The upper jaw of a camera clamp slides on a flat back wall, comes down on the camera and is locked by a thumb screw. Heights are from the camera's top face.

- Camera: 33 mm deep, its back against the wall. A rubber pad, 28 x 20 x 1 mm, goes between it and the jaw.
- Groove in the wall: 20.8 mm wide for the first 0.8 mm, then flaring at 45 degrees to 24.4 mm at 2.6 mm deep. Its lips begin 7 mm up.
- The jaw goes in from the front, through an opening without lips that is 36 mm tall, and then slides up under the lips.
- Thumb screw: M4, 27 mm up, with a 16 mm head that bears on the jaw.
- It steadies 0.17 kg at 2 g. A separate screw secures the camera from below.
- Outdoors in the sun; ten a year.

The jaw is an L: a plate over the camera and a tongue up the wall. The tongue is 35 mm long, just under the 36 mm opening it enters by, because length is what stops the jaw tipping when it presses down. About 29 mm of it lies under the lips when shut.

Its section follows the groove with 0.4 mm of play each side: 20 mm wide, flaring to 23.6 mm. The upper corners are cut at 45 degrees so that it finds its way under the lips. A 4.4 mm hole takes the thumb screw.

The plate is 36 mm wide, 29 mm deep and 7 mm thick, which covers the pad. Its front corners are rounded to 7 mm and its top edges chamfered. A 0.3 mm gap to the wall leaves the tongue as the only sliding face.

It prints in ASA, for the sun, with that sliding face on the bed, where it comes out flattest. The plate then overhangs the tongue by 8 mm on each side, 2.9 mm above the bed. Both ledges need support, trimmed clean afterwards to keep the 0.3 mm gap.

The model, in build123d:

```python
"""Clamp jaw. The camera's top face is at z = -82, the wall's face at y = 0, and the front is toward -y."""

from build123d import *

MOUNT_W = 36
SEAM_W = 0.8
SEAM_DEPTH = 0.3
PANEL_RIM = 1.6
CAMERA = (175, 33, 30)
CAMERA_Z = -97
JAW_L, JAW_T, JAW_PAD = 29, 7, (28, 20, 1)
JAW_Z = CAMERA_Z + CAMERA[2] / 2 + JAW_PAD[2]
SLIDER_W = 20
SLIDER_T = 2.6
KNOB_Z = -55
SLIDER_TOP = KNOB_Z + 9
DOVETAIL = 1.8


def outline(points, plane=Plane.XY, radius=0):
    with BuildSketch(plane) as sketch:
        Polygon(*points, align=None)
        if radius:
            fillet(sketch.vertices(), radius)
    return sketch.sketch


def across_y(y):
    """The plane at y with x and z as its axes; it extrudes toward -y."""
    return Plane.XZ.offset(-y)


def jaw_plan(z, back):
    with BuildSketch(Plane.XY.offset(z)) as sketch:
        Polygon((-MOUNT_W / 2, -JAW_L), (MOUNT_W / 2, -JAW_L), (MOUNT_W / 2, back), (-MOUNT_W / 2, back), align=None)
        fillet(sketch.vertices().group_by(Axis.Y)[0], 7)
    return sketch.sketch


def dovetail(z, play=0):
    """Section of the jaw's tongue at z, or with play, of its guide."""
    neck = SLIDER_W / 2 + play
    half = [(neck, -0.3), (neck, SLIDER_T - DOVETAIL), (neck + DOVETAIL, SLIDER_T)]
    return outline(half + [(-x, y) for x, y in reversed(half)], Plane.XY.offset(z))


with BuildPart() as jaw:
    extrude(jaw_plan(JAW_Z, -0.3), JAW_T)
    chamfer(jaw.faces().sort_by(Axis.Z)[-1].edges().filter_by(lambda e: e.center().Y < -1), 1)
    with BuildSketch(Plane.XY.offset(JAW_Z + JAW_T)), Locations((0, -JAW_L / 2)):  # seam round the top panel
        RectangleRounded(MOUNT_W - 2 * PANEL_RIM - 1, JAW_L - 2 * PANEL_RIM - 1, 5)
        RectangleRounded(MOUNT_W - 2 * (PANEL_RIM + SEAM_W) - 1, JAW_L - 2 * (PANEL_RIM + SEAM_W) - 1, 5 - SEAM_W, mode=Mode.SUBTRACT)
    extrude(amount=-SEAM_DEPTH, mode=Mode.SUBTRACT)
    extrude(dovetail(JAW_Z), SLIDER_TOP - JAW_Z, dir=(0, 0, 1))
    with Locations(*[Pos(s * (SLIDER_W / 2 + DOVETAIL), 0, SLIDER_TOP) * Rot(0, 45, 0) for s in (-1, 1)]):
        Box(4, 4 * SLIDER_T, 4, mode=Mode.SUBTRACT)  # lead-in under the lips
    with Locations(across_y(SLIDER_T)), Locations((0, KNOB_Z)):
        Hole(4.4 / 2)

result = jaw.part
```
